Background: the face plate round the joystick and keys of a handheld gimbal. It closes the grip and keeps two keys from falling out. 60,000 a year.

Positions are from the joystick's centre on the outer face, y up the panel, in mm.

- Recess in the grip, at its ledge: 26.2 wide, from y = -28.1 to 12.1, corner radii 12 below and 8.5 above; its walls flare outward by 16.5 degrees. The ledge lies 1.2 under the plate's face, which stands proud of the grip by about 0.5 along the middle and 0.8 at the sides.
- Joystick: pivots 4.9 under the face, swings 8 degrees; its sleeve is 5.5 across.
- Its cap, 15.5 across, hides what lies under it.
- Two keys, 7 across, at x = ±5.5, y = -14.8, each with a flange of 8.4 under the plate.
- Lamp window: 8 x 1.6 with round ends, at y = -21.4.
- Thumb pressure, sweat, drops.

A thin plate with thumbs on it all day wants a tough plastic, so it is moulded in PC, 1.2 mm thick to reach from the ledge to the face. It measures 26 x 40 mm, 0.1 mm clear all round at the ledge and 0.2 to 0.3 mm at the grip's surface, and is bonded to the ledge; screws would show.

The joystick's hole is 8 mm. At full swing the sleeve reaches about 3.5 mm from the centre, which leaves 0.5 mm, and the cap still covers the hole.

The key holes are 7.4 mm: 0.2 mm of play round the key, and 0.5 mm of the flange caught behind the edge on each side. Between them stays a web of 3.6 mm. The lamp's slot is only 0.1 mm larger than the window, so little light leaks.

The outer edge has a 0.3 mm chamfer, which blunts the step of 0.5 to 0.8 mm to the grip; a thumb still feels it. All openings run straight through and need no slides.

The part in CadQuery (millimetres):

```python
"""Control panel."""

import cadquery as cq

SKIN = 1.2
SEAM, RUN = 0.1, 0.3  # by which the lamp's slot is larger than the window, and chamfer of the outer edge
PANEL_W, PANEL_TOP, PANEL_BOTTOM, PANEL_TOP_R, PANEL_BOTTOM_R = 26, 12, -28, 8.5, 12
STICK_HOLE = 8
KEY_D = 7
KEY_X = 5.5
KEY_Y = -14.8
LAMP_W = 8
LAMP_H = 1.6
LAMP_Y = -21.4


panel = (
    cq.Workplane("XY", origin=(0, PANEL_BOTTOM, -SKIN))
    .box(PANEL_W, PANEL_TOP - PANEL_BOTTOM, SKIN, centered=(True, False, False))
    .edges("|Z and >Y").fillet(PANEL_TOP_R)
    .edges("|Z and <Y").fillet(PANEL_BOTTOM_R)
    .faces(">Z").edges().chamfer(RUN)
)

openings = (
    cq.Workplane("XY")
    .circle(STICK_HOLE / 2)
    .pushPoints([(-KEY_X, KEY_Y), (KEY_X, KEY_Y)])
    .circle(KEY_D / 2 + 0.2)
    .pushPoints([(0, LAMP_Y)])
    .slot2D(LAMP_W + SEAM, LAMP_H + SEAM)
    .extrude(-SKIN)
)

result = panel.cut(openings)
```
